The stamp's two side plates hang from a common top, and their feet must neither spread nor close. Please design the tie between them. There is one at the front and one at the rear, so 24,000 a year.

The plates are 1.5 mm thick, with inner faces 72 mm apart. The holes are 4.1 mm in the left plate and 3.1 mm in the right, 4.5 mm above the desk and 22 mm from the centre plane. The printing face comes down between the ties and turns as it comes, so stay within 3 mm of the hole's axis there. Outside the plates there is free space for 6 mm round each hole. Nothing may touch the paper. Expect handling knocks and water-based ink, and no steady load.

To hold a gap both ways, a tie needs a stop on each face of each plate. This one is cold-headed from C10C wire and nickel-plated.

The 4 mm shank enters through the left plate and ends in a shoulder on the right plate's inner face, 73.5 mm from the head. A 3 mm tenon passes through the right plate and is riveted over outside, which locks that plate completely. On the left, the head stops the plate from spreading, and a knurl, 4.3 mm over its crests, bites into the 4.1 mm hole and stops it from closing.

Both heads are 5 mm across and 1.1 mm high. Their lower edge stays 4.5 − 2.5 = 2 mm above the paper.

The part in CadQuery (millimetres):

```python
"""Brace rod. Its shoulder, at z = 0, is riveted against the right end plate; z runs along the rod toward the left one."""

import math

import cadquery as cq

FRAME_T = 1.5
INNER_X = 36
OUTER_X = INNER_X + FRAME_T
ROD_D = 4
ROD_HEAD = (5, 1.1)
ROD_TENON = 3


def dome(d, h, z):
    """A domed head that stands on z, with a small rim."""
    rim = 0.3
    rise = h - rim
    radius = ((d / 2) ** 2 + rise**2) / (2 * rise)
    half = math.asin(d / 2 / radius) / 2
    middle = (radius * math.sin(half), z + h - radius * (1 - math.cos(half)))
    return (
        cq.Workplane("XZ")
        .moveTo(0, z)
        .lineTo(d / 2, z)
        .lineTo(d / 2, z + rim)
        .threePointArc(middle, (0, z + h))
        .close()
        .revolve(360, (0, 0, 0), (0, 1, 0))
    )


# A knurl under the head, 4.3 over its crests, bites into the left end plate; the shank is drawn plain
length = INNER_X + OUTER_X
shank = cq.Workplane("XY").circle(ROD_D / 2).extrude(length)
tenon = cq.Workplane("XY").circle(ROD_TENON / 2).extrude(-FRAME_T)
tail = dome(*ROD_HEAD, FRAME_T).mirror("XY")

result = shank.union(dome(*ROD_HEAD, length)).union(tenon).union(tail)
```
